This is the pressure wall round an underwater vehicle's electronics. For service it slides off over a chassis that stays wired in place.

- 300 m of sea water: 3 MPa from outside.
- A plug at each end, shoulders 298 mm apart and 114 mm across. Spigots are 24 mm long and 102.9 mm in diameter, but 104.7 mm for the first 6.6 mm.
- Each plug has two O-rings of 3 mm cord on a 98.3 mm root, the first groove 9 mm from the shoulder.
- M3 threads in each plug, on two opposite sides, 4.5 mm from its shoulder.
- Clamps outside are bored to 114 mm.
- Chassis discs are 100 mm across; its heat pads are shaped for a 102 mm bore.
- One per vehicle, 40 vehicles a year.

Heat must leave through the wall and water must not enter, so this is anodised 6061-T6: drawn tube, 114 mm outside and 102 mm inside. Only the ends are bored, to 103 mm over 25 mm, because drawn tube isn't true enough for seals. That leaves a 2.35 mm gap for the 3 mm cord, a squeeze of about 22%.

At the seat the wall is 5.5 mm, and the hoop stress is 2 x 3 x 57² / (57² - 51.5²) = 33 MPa. As a long tube it would buckle at 26 MPa, so depth leaves plenty in hand.

The mouths open to 104.8 mm and taper down to the seat. The O-rings therefore pass the screw holes without touching them, about 0.25 mm clear each side. Countersunk holes keep the M3 heads inside the outline.

The part in FreeCAD (millimetres):

```python
"""Electronics tube."""

import math
import FreeCAD as App
import Part
from FreeCAD import Vector

CLEAR = {2: 2.4, 2.5: 2.9, 3: 3.4, 4: 4.5, 5: 5.5, 6: 6.6}
SUNK_HEAD = 2.24  # ISO 10642, times the thread
SUNK = 0.2  # countersunk heads lie this far under the face
SPIGOT = 24
SPIGOT_SCREW = 4.5
MOUTH_L, MOUTH_CONE, MOUTH_RELIEF = 6.6, 2.6, 0.9  # a tube's mouth is wider, so that the O-rings pass its screw holes untouched
TUBE_D = 114
TUBE_BORE = 102
TUBE_Y = (-224, 74)
Z = Vector(0, 0, 1)


def sin(degrees):
    return math.sin(math.radians(degrees))


def cos(degrees):
    return math.cos(math.radians(degrees))


def polar(r, degrees, z=0):
    return Vector(r * cos(degrees), r * sin(degrees), z)


def at(point, way=Z):
    """A place whose z axis points along way."""
    return App.Placement(point, App.Rotation(Z, way))


def turn(profile):
    """Revolves corners (r, z) about the z axis."""
    points = [Vector(r, 0, z) for r, z in profile]
    face = Part.Face(Part.makePolygon(points + points[:1]))
    return face.revolve(Vector(0, 0, 0), Z, 360)


def countersink(spots, d, depth):
    """Clearance hole and 90 degree seat for ISO 10642."""
    mouth, r = SUNK_HEAD * d / 2 + SUNK, CLEAR[d] / 2
    cutter = turn([(0, 0.1), (mouth + 0.1, 0.1), (r, r - mouth), (r, -depth), (0, -depth)])
    return [cutter.transformed(s.toMatrix()) for s in spots]


def seat(bore):
    """A tube's bored seal seat."""
    return bore + 1


def round_about(d, z, angles):
    return [at(polar(d / 2, a, z), polar(1, a)) for a in angles]


def pressure_tube(d, bore, length, angles):
    """A tube from z = 0 with a seal seat, a lead-in and retaining screws at each end."""
    r, deep = seat(bore) / 2, SPIGOT + 1
    end = [
        (d / 2, 0.5),
        (d / 2 - 0.5, 0),
        (r + MOUTH_RELIEF + 0.4, 0),
        (r + MOUTH_RELIEF, 0.8),
        (r + MOUTH_RELIEF, MOUTH_L),
        (r, MOUTH_L + MOUTH_CONE),
        (r, deep),
        (bore / 2, deep + 1),
    ]
    body = turn([*end, *((u, length - v) for u, v in reversed(end))])
    spots = [s for z in (SPIGOT_SCREW, length - SPIGOT_SCREW) for s in round_about(d, z, angles)]
    return body.cut(countersink(spots, 3, (d - bore) / 2 + 1))


SIDES = (0, 180)

tube = pressure_tube(TUBE_D, TUBE_BORE, TUBE_Y[1] - TUBE_Y[0], SIDES)

result = tube
Part.show(result)
```
